A fixed lid over a toothed wheel in a mannequin's base; it keeps fingers out and carries cables. Datum: the wheel's axis and the lid's underside. Angles run anticlockwise from the front, seen from above.

- Wheel: 364 mm over its teeth, top 3 mm below the lid.
- A 160 mm flange turns in the lid's middle.
- Supports: four spacers for M6 screws at radius 199, at 40, −40, 158 and −152°.
- To carry: an aluminium skirt, 2 mm thick, inner radius 184.5.
- A drive plate at the lid's level, at 102°: 48 mm wide at radius 178, widening to 108 at 218.
- M8 × 1 sensor: radius 99, −30°.
- M4 screws for cable clips: radius 166.5 at −166, −128, −80, −14 and 14°; 137.5 at 14, −25 and −62°; 138 at 150 and 184°.
- M4 cable clamp: radius 100 at −90°, threads 60 mm apart across it.
- M4 fuse holder: 36 mm apart across radius 174 at 133°.
- Ten a year.

This is a flat lid with many holes, so it is laser-cut from 4 mm 5052 sheet, which welds well to the skirt. The fourteen M4 holes and the sensor's are tapped in a jig. Four millimetres give an M4 screw nearly six turns of thread, so no nuts are needed above moving teeth.

The disc is 379 mm across and stands 3 mm beyond the skirt, which leaves a ledge for welding from outside. Its middle opening is 165 mm, a gap of 2.5 mm round the turning flange, too narrow for a finger.

The supports lie outside the disc, so four rounded ears, 20 mm wide, reach out to them and keep the screws clear of the wheel. At the drive the rim is cut back to the plate's outline with 2.5 mm all round; the drive can then be lifted out with the lid in place.

CAD program (FreeCAD, mm):

```python
"""Wheel guard. Covers the wheel, and carries the home sensor, the harness clamp and the cables.

Drawn in its place in the base: z = 0 is the floor, the lid's underside lies at z = 73, and the front is toward -y.
"""

import math
import FreeCAD as App
import Part
from FreeCAD import Vector

Z = Vector(0, 0, 1)
CLEARANCE = {3: 3.4, 4: 4.5, 5: 5.5, 6: 6.6, 8: 9, 10: 11}
RECESS = 2
SPOT = 1


def around(angle, x, y, z):
    """The frame at (x, y, z), swung about the z axis by that angle."""
    turn = App.Rotation(Z, angle)
    return App.Placement(turn.multVec(Vector(x, y, z)), turn)


def bore(places, d, top, bottom):
    return [Part.makeCylinder(d / 2, top - bottom, place.multVec(Vector(0, 0, bottom))) for place in places]


def tapped(places, m, through):
    """Tapped holes through that thickness."""
    return bore(places, m, 0, -through)


def outline(*corners):
    """A flat face through corners (u, v, radius)."""
    points, arcs = [Vector(u, v, 0) for u, v, _ in corners], []
    for k, (p, (_, _, radius)) in enumerate(zip(points, corners)):
        come = (p - points[k - 1]).normalize()
        go = (points[(k + 1) % len(points)] - p).normalize()
        half = come.getAngle(go) / 2
        reach = radius * math.tan(half)
        middle = p + (go - come).normalize() * (radius / math.cos(half) - radius)
        arcs.append((p - come * reach, middle, p + go * reach))
    edges = []
    for k, (start, middle, end) in enumerate(arcs):
        edges.append(Part.LineSegment(arcs[k - 1][2], start).toShape())
        edges.append(Part.Arc(start, middle, end).toShape())
    return Part.Face(Part.Wire(edges))


def both_sides(*corners):
    """The corners of a right half, then those of its mirror image."""
    return [*corners, *((-u, *rest) for u, *rest in reversed(corners))]


BASE_RING_WIDTH = 22
DRIVE_NOSE = 7
PLATE_Z = 22
PLATE_T = 12
PLATE_TOP = PLATE_Z + PLATE_T
MODULE = 2
WHEEL_TEETH = 180
PINION_TEETH = 30
SPACER_T = 7
WHEEL_T = 10
WHEEL_Z = PLATE_TOP - RECESS + BASE_RING_WIDTH + SPACER_T - SPOT
PINION_ANGLE = 102
PINION_AT = around(PINION_ANGLE, 0, -MODULE * (WHEEL_TEETH + PINION_TEETH) / 2, WHEEL_Z + WHEEL_T + 1)
TURN_DRIVE = PINION_AT * App.Placement(Vector(0, 0, 0), App.Rotation(Vector(1, 0, 0), 180))
DRIVE_PLATE_T = 6
DRIVE_ROOM = WHEEL_Z + WHEEL_T + 2 - PLATE_TOP
DRIVE_SPACER = DRIVE_ROOM + 2 * SPOT
GUARD_T, SKIRT_T, GUARD_GAP = 4, 2, 2.5
GUARD_Z, WHEEL_ROOM = PLATE_TOP - SPOT + DRIVE_SPACER, MODULE * (WHEEL_TEETH / 2 + 1) + GUARD_GAP
GUARD_TOP = GUARD_Z + GUARD_T
GUARD_POSTS = [around(a, 0, -199, PLATE_TOP - SPOT) for a in (40, -40, 158, -152)]
HOME_R = 99
HOME_ANGLE = 240
SENSOR_LENGTH = 30
SENSOR = around(HOME_ANGLE, HOME_R, 0, WHEEL_Z + WHEEL_T + 1)
FLANGE_D = 160
CLAMP_X, CLAMP_SIZE = -100, (22, 72)  # holds the cables clear of the turning flange
# P-clips on the wheel guard, by cable: its diameter, its circle, and their angles
CLIPS = {"inlet": (7, 178, (-166, -128, -80)), "mains": (7, 178, (-14, 14)), "rail B": (9, 150, (14, -25, -62)), "rail C": (8, 150, (150, 184))}
RELAY_FUSE, RELAY_FUSE_SIZE = around(133, 0, -174, GUARD_TOP), (24, 16, 22)
CLAMP_BOLTS = [around(0, CLAMP_X, k * (CLAMP_SIZE[1] / 2 - 6), GUARD_TOP) for k in (1, -1)]


def lug_bolts(size):
    """The two screws through a box's end lugs. On this lid they are 6 long: at 10 they would reach the wheel."""
    return [around(0, x, 0, 0) for x in (-size[0] / 2 - 6, size[0] / 2 + 6)]


def clip_places(run):
    """The cable runs along each place's y, round the guard."""
    _, radius, angles = CLIPS[run]
    return [around(a, 0, -radius, GUARD_TOP) * around(90, 0, 0, 0) for a in angles]


def clip_bolt(d):
    m, gap = (4, 8) if d > 4 else (3, 5)
    return m, around(0, d / 2 + gap, 0, 0)


def drive_plate_outline():
    return outline(*both_sides((24, -32, 10), (54, 8, 8), (54, 32, 10)))


disc = Part.makeCylinder(WHEEL_ROOM + SKIRT_T + 3, GUARD_T, Vector(0, 0, GUARD_Z))
disc.rotate(Vector(0, 0, 0), Z, PINION_ANGLE - 90)  # the seam falls in the drive's cutout

# Round lugs over the posts, run into the disc
lug_arc = Part.Arc(Vector(-10, 0, 0), Vector(0, -10, 0), Vector(10, 0, 0)).toShape()
lug_sides = Part.makePolygon([Vector(10, 0, 0), Vector(10, 20, 0), Vector(-10, 20, 0), Vector(-10, 0, 0)])
lug = Part.Face(Part.Wire([lug_arc, *lug_sides.Edges])).extrude(Vector(0, 0, GUARD_T))
lug.translate(Vector(0, 0, DRIVE_SPACER))
lugs = [lug.transformed(place.toMatrix()) for place in GUARD_POSTS]

drive = drive_plate_outline().makeOffset2D(GUARD_GAP)
drive.translate(Vector(0, 0, -DRIVE_NOSE - 2 * DRIVE_PLATE_T))
drive = drive.extrude(Vector(0, 0, 4 * DRIVE_PLATE_T)).transformed(TURN_DRIVE.toMatrix())

cuts = [Part.makeCylinder(FLANGE_D / 2 + GUARD_GAP, GUARD_T, Vector(0, 0, GUARD_Z)), drive]
cuts += bore(GUARD_POSTS, CLEARANCE[6], DRIVE_SPACER + GUARD_T, DRIVE_SPACER)
cuts += tapped(CLAMP_BOLTS, 4, through=GUARD_T)
cuts += tapped([RELAY_FUSE * place for place in lug_bolts(RELAY_FUSE_SIZE)], 4, through=GUARD_T)
for run, (d, _, _) in CLIPS.items():
    m, bolt = clip_bolt(d)
    cuts += tapped([place * bolt for place in clip_places(run)], m, through=GUARD_T)
cuts += bore([SENSOR], 8, SENSOR_LENGTH, 0)  # M8 x 1

guard = disc.fuse(lugs).cut(cuts).removeSplitter()

result = guard
Part.show(result)
```
